The upper box of a mobile robot has a sheet tray as its floor. Design the member that runs along each side of the tray and joins it to the uprights and cross members.

- x is measured from the robot's middle. The rail lies on the tray; uprights 20 mm square stand on it at x −290, −95, 105 and 290.
- Screws come up through the 3 mm tray, through the rail, into M5 threads in the uprights.
- Cross members 20 mm square butt against the inner face at x ±140, with M5 threads in their ends. They carry the rail.
- Each upright presses down with up to 200 N, doubled over bumps.
- A skin panel lies flat against the outer face, and a trim bar clips into that face through the panel near x ±60.
- Left and right should be one part. 120 a year, indoors.

The trim bar needs an undercut to clip into, and the neighbours are all 20 mm square. Slotted 20 x 20 mm profile in 6063-T6 gives both. The rail is sawn to 600 mm, flush with the outer uprights, then drilled and anodised.

Two kinds of hole meet two kinds of screw. At the four uprights a plain 5.5 mm hole goes straight through, because the head stays under the tray. At x ±140 the screws enter from outside, where the skin must lie flat. There a 9 mm counterbore goes 6.5 mm down to the core and hides the head.

The worst bending is at the cross members, 150 mm inside the end uprights: 2 x 200 x 0.15 = 60 N m. With a section modulus of about 0.7 cm³ that is 86 MPa, without counting help from the tray.

Turned upside down about its length, the rail fits the other side: the through holes stay in place and the counterbores face outward again.

CAD program (build123d, mm):

```python
"""Tray side rail."""

from build123d import *

SIDES = (-1, 1)  # near and far, or front and rear
CLEAR = {3: 3.4, 4: 4.5, 5: 5.5, 6: 6.6}
HANGING = (Align.CENTER, Align.CENTER, Align.MAX)
PROFILE = 20
SLOT, LIP, CAVITY, SLOT_DEPTH, CORE_BORE, PROFILE_R = 6.2, 1.8, 11, 6.5, 4.2, 1
COUNTERBORE, END_THREAD = 9, 15
CORNER_POST_X = 290
DOOR_POST_XS = (-95, 105)
POST_XS = (-CORNER_POST_X, *DOOR_POST_XS, CORNER_POST_X)
SIDE_RAIL_L = 2 * CORNER_POST_X + PROFILE
CROSS_X = 140


def facing(at, way, x=None):
    """A place whose own z points the given way."""
    return Plane(origin=at, x_dir=x, z_dir=way).location


def outline(points, radius=0, plane=Plane.XY):
    """A closed sketch through the points; a third number gives a corner a radius of its own."""
    turning = sum(a[0] * b[1] - b[0] * a[1] for a, b in zip(points, [*points[1:], points[0]]))
    with BuildSketch(plane) as sketch:
        Polygon(*[p[:2] for p in points][:: 1 if turning > 0 else -1], align=None)
        for p in points:
            if r := p[2] if len(p) > 2 else radius:
                fillet(sketch.vertices().sort_by_distance((p[0], p[1], 0))[0], r)
    return sketch.sketch


def drill(places, diameter, depth=None):
    """Holes along -z of each place: blind if a depth is given."""
    with Locations(*places):
        if depth:
            Cylinder(diameter / 2, depth, align=HANGING, mode=Mode.SUBTRACT)
        else:
            Hole(diameter / 2)


def profile_corners(cells=1):
    """The outline of 20 mm slot-6 profile, one or two cells wide, as (x, y, radius)."""
    half, core = PROFILE / 2, PROFILE / 2 - SLOT_DEPTH
    foot = core - 1.05
    wing = [(SLOT / 2, half), (SLOT / 2, half - LIP), (CAVITY / 2, half - LIP), (CAVITY / 2, core + CAVITY / 2 - foot), (foot, core)]
    slot = wing + [(-x, y) for x, y in wing[::-1]]
    reach = (cells - 1) * half
    side = [(reach + y, -x, 0) for x, y in slot] + [(reach + half, half, PROFILE_R)]
    side += [(x + c, y, 0) for c in profile_cores(cells)[::-1] for x, y in slot] + [(-reach - half, half, PROFILE_R)]
    return side + [(-x, -y, r) for x, y, r in side]


def profile_cores(cells):
    return [(k - (cells - 1) / 2) * PROFILE for k in range(cells)]


WIDE_PROFILE_VOID = [(x * i, y * j) for i, j, way in ((1, 1, 1), (-1, 1, -1), (-1, -1, 1), (1, -1, -1)) for x, y in [(6.5, 2.45), (3, 5.95), (3, 8.2)][::way]]


def profile_section(cells=1, plane=Plane.YZ):
    with BuildSketch(plane) as section:
        add(outline(profile_corners(cells)))
        with Locations(*[(c, 0) for c in profile_cores(cells)]):
            Circle(CORE_BORE / 2, mode=Mode.SUBTRACT)
        if cells == 2:
            add(outline(WIDE_PROFILE_VOID), mode=Mode.SUBTRACT)
    return section.sketch


length = SIDE_RAIL_L
counterbored = ()
through = POST_XS
sideways = (-CROSS_X, CROSS_X)
lead_holes = ()
tapped = False
cells = 1

with BuildPart() as piece:
    extrude(profile_section(cells), length / 2, both=True)
    seats = [Pos(x, 0, PROFILE / 2) for x in counterbored] + [facing((x, PROFILE / 2, 0), (0, 1, 0)) for x in sideways]
    if seats:
        drill(seats, COUNTERBORE, SLOT_DEPTH)
        drill(seats, CLEAR[5])
    if through:
        drill([Pos(x, 0, 0) for x in through], CLEAR[5])
    if lead_holes:
        drill([facing((x, 0, 0), (0, 1, 0)) for x in lead_holes], CLEAR[5])
    if tapped:
        drill([facing((e * length / 2, 0, 0), (e, 0, 0)) for e in SIDES], 5, END_THREAD)

result = piece.part
```
